This pin joins a tow cable's fork to the lug on a 200 kg underwater vehicle, and the whole vehicle hangs on it. Take the middle of the joint as datum, with the pin's axis across the vehicle.

The fork is 50 mm wide over its arms, with 20 mm holes, and its slot is 20.4 wide. In the slot the lug carries two flanged bushes of 20 mm bore, each 9.5 long, with their outer faces 20 mm apart. The fork swings through 100 degrees on them. An M5 set screw in one arm, 16.6 mm from the datum, bears on the pin, so that it turns with the fork.

A snatch pulls with 6 kN. The crew must be able to take the pin out on a wet deck with hand tools, and it must not work loose under tow. Sea water, always. We build 12 a year.

Each fork arm passes on 3 kN. From the middle of an arm to the middle of a bush is 7.4 + 0.2 + 4.75 = 12.35 mm, so the pin bends by 37 N m. At 20 mm diameter that is 47 MPa, with 10 MPa of shear. Stainless 316 carries this easily. Sea water can pit it in tight gaps, such as the arms' holes, so the pin should come out at each service, be rinsed, and be replaced if it is pitted.

The pin is turned to 19.96, so it slides through holes and bushes by hand. A head 26 across and 3 thick stops it at one side. At the other, just outside the fork, a groove 19 in diameter and 1.3 wide takes a standard 20 mm circlip, which comes off with pliers. The groove lies beyond the arm, so it doesn't weaken the loaded length. A 1 mm chamfer leads the pin through the bushes. It is 57 long overall.

The set screw's tip raises a burr. On a plain round pin, with only 0.04 mm of play, this could jam the pin in its hole, so that the crew couldn't draw it by hand. So the pin has a flat under the screw, 0.5 deep and 8 long, with its middle 16.6 from the datum on the head's side. The burr stays below the round, and one turn back of the screw, 0.8 mm, lifts its tip clear. The flat's inner end is 5 mm from the arm's middle, where the pin bends by only 3 kN x 5 mm = 15 N m. The head goes on the set screw's side of the fork, and the flat faces the screw; the crew can see it until the head is 4.4 mm from the arm.

The part in FreeCAD (millimetres):

```python
"""Tow pin."""

import FreeCAD as App
import Part
from FreeCAD import Vector

TOW_PIN_D = 20
FORK_W = 50
FLAT_DEPTH, FLAT_LENGTH, FLAT_Z = 0.5, 8, 16.6  # under the fork's set screw


def turned(*outline):
    """A body of revolution about z through points (radius, z)."""
    points = [Vector(r, 0, z) for r, z in outline]
    face = Part.Face(Part.makePolygon(points + points[:1]))
    return face.revolve(Vector(0, 0, 0), Vector(0, 0, 1), 360)


r, half = TOW_PIN_D / 2 - 0.02, FORK_W / 2
pin = turned((0, -half - 4), (r - 1, -half - 4), (r, -half - 3), (r, -half - 1.4), (9.5, -half - 1.4), (9.5, -half - 0.1), (r, -half - 0.1), (r, half), (13, half), (13, half + 2), (12, half + 3), (0, half + 3))  # DIN 471 groove
flat = Part.makeBox(2 * r, 2 * FLAT_DEPTH, FLAT_LENGTH, Vector(-r, -r - FLAT_DEPTH, FLAT_Z - FLAT_LENGTH / 2))
pin = pin.cut(flat)  # keeps the screw's burr below the round

result = pin
Part.show(result)
```
